In a belt-driven rotary axis this part holds a NEMA 17 motor upright beside the spindle and lets it be moved to tension the belt. Take the motor's axis and front face as datum. The motor is 42.3 mm square, with a 22 mm pilot 2 mm high and four M3 threads, 4.5 mm deep, on a 31 mm square. An 18 mm pulley hub reaches back to 4.5 mm from its face, and the belt's near edge runs 13.7 mm from it. The base plate offers a groove 6.6 mm wide, its middle 3.25 mm in front of the motor's face, with its floor 34.5 mm below the axis, and three M3 screws from below, at the middle and 19 mm to each side, which enter 6.5 mm. The belt drives with 46 N, reversing. Allow for 2,000 a year and no casting tools.

The groove sets the thickness: a 6.5 mm plate slides in 6.6 mm and stays square to the belt. I mill the outline from 6061 plate.

The 22.1 mm bore centres the motor on its pilot and also gives the 18 mm pulley hub room to reach in. Four recesses 2.5 mm deep sink the motor screws' heads on the pulley side. They leave 4 mm of plate, so an M3 x 8 screw enters the motor by 4 mm and does not bottom.

The foot is 52 mm wide, because the belt pulls sideways 34.5 mm above it: 46 N gives 1.6 N m there, before the belt's pretension. Its three M3 threads are 8.5 mm deep, with 1.75 mm of metal on each side. Above the foot the plate narrows to round ears about the upper screws and a low crown over the bore, which is all that the motor needs.

CAD program (CadQuery, mm):

```python
"""Motor bracket. Its pulley side lies on z = 0, with the motor's axis at the origin."""

import cadquery as cq

MOTOR_H = 43.5
LEAD_IN = 0.5
CORE = {3: 2.5, 4: 3.3, 5: 4.2, 6: 5}
CLEARANCE = {3: 3.4, 4: 4.5, 5: 5.5}
BASE_T = 10
GROOVE_DEEP = 1
BRACKET_SCREW = 3
BRACKET_SCREWS = (-19, 0, 19)
BRACKET_TAP = 8.5
BRACKET_DRILL = 11
MOTOR_HOLES = 31
MOTOR_SCREW = 3
BRACKET_T, BRACKET_FOOT_W, BRACKET_FOOT_H, BRACKET_BLEND = 6.5, 52, 10, 8
EAR_R, CROWN_R, CROWN_TOP, NOTCH_R = 5.7, 13.5, 19, 1.5
BRACKET_BORE, EAR_CBORE, EAR_CBORE_DEEP = 22.1, 6.2, 2.5
BRACKET_SOLE = BASE_T - GROOVE_DEEP - MOTOR_H
MOTOR_CORNERS = [(u * MOTOR_HOLES / 2, v * MOTOR_HOLES / 2) for u in (-1, 1) for v in (-1, 1)]


def bracket_outline():
    ear, foot, knee = MOTOR_HOLES / 2, BRACKET_FOOT_W / 2, BRACKET_SOLE + BRACKET_FOOT_H
    side = ear + EAR_R
    right = [(foot, BRACKET_SOLE), (foot, knee), (side, knee + foot - side), (side, ear), (ear, ear), (ear, 0)]
    return (
        cq.Sketch()
        .polygon([*right, *[(-u, v) for u, v in reversed(right)], right[0]])
        .vertices(">>Y[2]")
        .fillet(BRACKET_BLEND)
        .reset()
        .rect(2 * ear, ear * 1.5)
        .push([(-ear, ear), (ear, ear)])
        .circle(EAR_R)
        .reset()
        .push([(0, CROWN_TOP - CROWN_R)])
        .circle(CROWN_R)
        .reset()
        .clean()
        .vertices(">>Y[-2]")
        .fillet(NOTCH_R)
        .reset()
    )


bracket = (
    cq.Workplane("XY")
    .placeSketch(bracket_outline())
    .extrude(BRACKET_T)
    .faces(">Z")
    .workplane(origin=(0, 0, 0))
    .hole(BRACKET_BORE)
)
bracket = (
    bracket.faces(">Z")
    .edges(cq.selectors.NearestToPointSelector((0, 0, BRACKET_T)))
    .chamfer(LEAD_IN)
)
bracket = (
    bracket.faces("<Z")
    .workplane(origin=(0, 0, 0))
    .pushPoints(MOTOR_CORNERS)
    .cboreHole(CLEARANCE[MOTOR_SCREW], EAR_CBORE, EAR_CBORE_DEEP)
)
bracket = (
    bracket.faces("<Y")
    .workplane(origin=(0, 0, BRACKET_T / 2))
    .pushPoints([(u, 0) for u in BRACKET_SCREWS])
    .cboreHole(CORE[BRACKET_SCREW], BRACKET_SCREW, BRACKET_TAP, BRACKET_DRILL)
)

result = bracket
```
